Behind guards, a crossbar in a filling machine moves up and down with 6.5 kN, and with up to 19 kN at its drive's peak. Sheet floors close its room from below, but stop short of the hollow columns on either side. Close the gap inside a column.

Heights are above the ground, depths from the column's front face.

- Column: 304 channel, open toward the crossbar and, during assembly, at its top. Its flanges' inner faces lie at depths of 3 and 492 mm, with 4 mm inside bends. From the web's inner face to its lips is 74 mm.
- Front floor: underside falls from 455 mm at depth 0 to 418 mm at 300.
- Rear floor: underside falls from 415 mm at depth 290 to 365 mm at 496.
- Both floors end 79 mm from the web's inner face.
- No slot wider than 6 mm may remain.
- Water must not stand on it.
- Make 120 a year.

This is a guard, so the slots decide its size. A strip 73 mm wide, with one edge on the column's web, leaves 79 - 73 = 6 mm to the neighbouring floors. It also passes the column's lips with 1 mm to spare, so it can be lowered from the open top and welded to the web.

In depth it runs from 7 to 488 mm. That leaves 4 mm at each flange, which keeps its square corners out of the column's inside bends.

The two floors slope differently, so the strip has one shallow fold of about 7°, at a depth of 290 mm. Its underside then stays within about 2 mm of theirs, and no step opens a wider gap. Both parts fall to the rear, so water runs off.

It is 2 mm 304 sheet, laser cut and folded once, which suits the column's steel and 120 pieces a year.

The part in FreeCAD (millimetres):

```python
"""Column floor. Carries the floor of the dosing drive on into the channel, and leaves slots of 6 at most. Origin: on the ground, under its middle line, in the columns' front plane."""

import math
import FreeCAD as App
import Part
from FreeCAD import Vector

X = Vector(1, 0, 0)


def outline(points, x):
    """A face across X at x, through corners (y, z) or (y, z, radius)."""
    corners, ends = [Vector(x, p[0], p[1]) for p in points], []
    for k, (p, here) in enumerate(zip(points, corners)):
        if len(p) < 3 or not p[2]:
            ends.append([here])
            continue
        back = (corners[k - 1] - here).normalize()
        ahead = (corners[(k + 1) % len(corners)] - here).normalize()
        half = back.getAngle(ahead) / 2
        leg = p[2] / math.tan(half)
        middle = (back + ahead).normalize() * (p[2] / math.sin(half) - p[2])
        ends.append([here + back * leg, here + middle, here + ahead * leg])
    edges = []
    for before, this in zip(ends[-1:] + ends, ends):
        if (this[0] - before[-1]).Length > 1e-6:
            edges.append(Part.LineSegment(before[-1], this[0]).toShape())
        if len(this) == 3:
            edges.append(Part.Arc(*this).toShape())
    return Part.Face(Part.Wire(edges))


def folded(line, t, r=None):
    """The section of a sheet that lies left of a line of corners, bent to the inside radius r, or a corner's own."""
    corners = [Vector(0, p[0], p[1]) for p in line]
    lefts = [X.cross(b - a).normalize() for a, b in zip(corners, corners[1:])]
    near, far = [], []
    for p, here, a, b in zip(line, corners, lefts[:1] + lefts, lefts + lefts[-1:]):
        inner, turn = p[2] if len(p) > 2 else r or t, a.cross(b).x
        radii = (0, 0) if abs(turn) < 1e-9 else (inner + t, inner) if turn > 0 else (inner, inner + t)
        there = here + (a + b) * (t / (1 + a.dot(b)))
        near.append((here.y, here.z, radii[0]))
        far.append((there.y, there.z, radii[1]))
    return near + far[::-1]


FRAME_BEND = 4  # inside radius of the folds in deck and columns
COLUMN_W = 80
COLUMN_D = 495
COLUMN_T = 3
PLATE_TOP = 980
SHELF_YS, SHELF_W = (313, COLUMN_D - COLUMN_T - FRAME_BEND), COLUMN_W - 2 * COLUMN_T - 1
GUARD_ZS = (365, PLATE_TOP + 3)
GUARD_LIP = (290, 415)
BASIN_TOP = 702
BASIN_H = 205
BASIN_T = 2
BASIN_FLOOR = BASIN_TOP - BASIN_H
DRIVE_FLOOR_LINE = [(0, BASIN_FLOOR + 25), (0, 455), (GUARD_LIP[0] + 10, GUARD_LIP[1] + 3)]  # y and z

line = [(COLUMN_T + FRAME_BEND, DRIVE_FLOOR_LINE[1][1] - 1), (GUARD_LIP[0], GUARD_LIP[1] + 2), (SHELF_YS[1], GUARD_ZS[0] + 2)]
floor = outline(folded(line, BASIN_T), -SHELF_W / 2).extrude(X * SHELF_W)

result = floor
Part.show(result)
```
